- Brings a tiny slide switch inside a toy aircraft out to the thumb.
- Datum: axis of the switch's lever at the switch body's lower face; depths count downward, mm.
- The lever is 1.5 square and 2 long. It slides 2 fore and aft; the switch's own detent needs about 2 N.
- The housing's outer wall is 4.5 to the side and runs down to 9.9.
- The way out is a window in that wall, from depth 0.5 to 2.15. It is 6.3 long in the sliding direction and reaches 1.9 past the lever's axis on the inner side.
- The part goes on before the housing closes from below, and may not fall out later.
- 200,000 a year.

The window itself can keep this part in, so it needs no clip or glue. A block 3.5 square sits on the lever with a hole of 1.46, a light press that holds it during assembly. Once the housing is on, the window's floor is 0.15 below the neck, too little for it to leave the lever.

In the window's length, 3.5 plus 2 of travel leaves 0.4 at each end. The switch therefore stops the motion, and the cap never hits the housing first.

The neck is 1.35 thick in a gap of 1.65, so 0.15 is free above and below. Outside hangs a thumb pad, 5.6 long and 1.2 thick, that starts 4.8 from the lever and clears the wall by 0.3. A ridge 1 wide gives the thumb a hold.

I choose ABS for stiffness, since the thumb pushes well to the side of the lever. It is injection moulded, with the gate on the pad's edge, where no face slides.

The model, in build123d:

```python
"""Switch cap."""

import functools
from build123d import *

DOWN = (Align.CENTER, Align.CENTER, Align.MAX)
DRAFT = 1
TRAY_W = 27
PRESS = 0.04
SWITCH_AT = (-9, 14.7)
LEVER = 1.5
CAP_BLOCK, CAP_Z, CAP_TOP, CAP_BLOCK_TOP, CAP_NECK, CAP_PAD_L, CAP_PAD_Z = 3.5, 14.5, 15.85, 16.3, 3, 5.6, 10
PLAY = 0.15


def drafted(plan, z0, z1, angle=DRAFT):
    """A prism that has this plan at z0 and narrows toward z1 by that angle, or widens if the angle is negative."""
    neutral, prisms = Plane((0, 0, z0), z_dir=(0, 0, z1 - z0)), []
    for face in plan.faces():
        prism = Solid.extrude(Pos(0, 0, z0) * face, (0, 0, z1 - z0))
        prisms.append(prism.draft([f for f in prism.faces() if abs(f.normal_at().Z) < 0.5], neutral, angle))
    return prisms


def rounded_plan(size, radius, places=((0, 0),)):
    with BuildSketch() as plan:
        with Locations(*places):
            RectangleRounded(*size, radius)
    return plan.sketch


def block(size, radius, places, z0, z1, angle=DRAFT):
    return drafted(rounded_plan(size, radius, places), z0, z1, angle)


@functools.cache
def make_switch_cap():
    """About the axis of the switch's lever, z up, with the switch body's lower face at z = 16.5; the thumb pad hangs outside the housing."""
    out = TRAY_W / 2 + SWITCH_AT[0] + 2 * PLAY
    with BuildPart() as cap:
        add(block((CAP_BLOCK, CAP_BLOCK), 0.4, [(0, 0)], CAP_TOP, CAP_Z) + block((CAP_BLOCK, CAP_BLOCK), 0.4, [(0, 0)], CAP_TOP, CAP_BLOCK_TOP))
        add(block((out, CAP_NECK), 0.2, [(-out / 2 - 0.5, 0)], CAP_TOP, CAP_Z))
        add(block((1.2, CAP_PAD_L), 0.3, [(-out - 0.6, 0)], CAP_TOP, CAP_PAD_Z))
        add(block((1.4, 1), 0.3, [(-out - 1.1, 0)], CAP_TOP, CAP_PAD_Z + 0.6))
        with Locations((0, 0, CAP_BLOCK_TOP)):
            Box(LEVER - PRESS, LEVER - PRESS, CAP_BLOCK_TOP - CAP_Z, align=DOWN, mode=Mode.SUBTRACT)
    return cap.part


result = make_switch_cap()
```
